Each of the four fingers of an artificial hand is opened by a thin cord, 0.8 mm thick, that a spring in the fingertip pulls with less than 10 N. One end is fixed in the back of the finger's root, and there the workshop must be able to set the cord's length by 1.5 mm either way, with a spanner and without untying anything. The root, of anodised aluminium, offers an M2.5 thread, 5.7 mm deep. The cord leaves through it and, just past the screw's inner end, turns about 30 degrees aside to a guide pin. The setting has to survive daily use and still be adjustable years later. Sweat may reach the place. 400 pieces a year.

A hollow screw does it: the cord runs through its middle and is knotted behind it, so turning the screw moves the knot. Brass resists sweat and turns quickly from hexagon bar, which brings the spanner flats with it.

- **Thread:** M2.5, on a shank 5 mm long with its relief. It is fitted 1.5 mm out, the middle of its range. Fully out, at 3 mm, about 1.7 mm still engage.
- **Bore:** 1.0 mm for the 0.8 mm cord. The thinnest wall that carries the pull is 0.45 mm at the relief behind the thread, where 10 N makes only 10 / 2.05 = 5 MPa. Both ends of the bore are rounded to 0.3 mm and left smooth, as sharp edges would chafe the cord: it bends about 30 degrees over the inner one, and its knot bears on the outer one. The inner rounding leaves a flat rim 0.15 mm wide inside the thread's chamfer. Fully out, the screw ends only 2 mm deep in the root's thread, so the cord also bends over the far edge of that thread. The root's designer is asked to round that edge to 0.3 mm and smooth it too.
- **Collar:** 1.2 mm thick and 3.5 mm across flats.
- **Tail:** 2.6 mm in diameter and 2.5 mm long, so the knot lies clear of the spanner.

Low-strength thread-locker holds the setting and gives way to the spanner. It must also fill the whole engaged thread, and be renewed after each adjustment: brass makes aluminium corrode where sweat gets between them, and the screw could seize.

The part in build123d (millimetres):

```python
"""Ferrule. The return cable's adjuster, in the back of a knuckle block: the cable is knotted behind its tail, and screwing it out raises the spring's preload.
Low-strength thread-locker holds the setting, and gives way to the spanner."""

from build123d import *

FERRULE_THREAD, FERRULE_RELIEF, FERRULE_COLLAR, FERRULE_TAIL = (2.5, 5), (1.9, 0.9), (4, 1.2), (2.6, 2.5)  # diameter, length
FERRULE_KEY = 3.5
FERRULE_ROUNDING = 0.3  # at both ends of the bore: the cable bends over one, and its knot bears on the other


def turned(*profile):
    """The solid that a profile of (radius, z) makes about z."""
    with BuildPart() as part:
        with BuildSketch(Plane.XZ):
            Polygon(*profile, align=None)
        revolve(axis=Axis.Z)
    return part.part


(thread_d, thread), (collar_d, collar), (tail_d, tail), (relief_d, relief) = FERRULE_THREAD, FERRULE_COLLAR, FERRULE_TAIL, FERRULE_RELIEF
with BuildPart() as part:
    add(turned((0.5, -collar - tail), (tail_d / 2, -collar - tail), (tail_d / 2, -collar), (collar_d / 2, -collar), (collar_d / 2, 0),
               (relief_d / 2, 0), (relief_d / 2, relief), (thread_d / 2, relief), (thread_d / 2, thread - 0.3), (thread_d / 2 - 0.3, thread), (0.5, thread)))
    with BuildSketch():
        RegularPolygon(FERRULE_KEY / 2, 6, major_radius=False)
    extrude(amount=10, both=True, mode=Mode.INTERSECT)
    fillet(part.edges().filter_by(GeomType.CIRCLE).sort_by(SortBy.RADIUS)[:2], FERRULE_ROUNDING)  # the bore's edges are the smallest circles

result = part.part
```
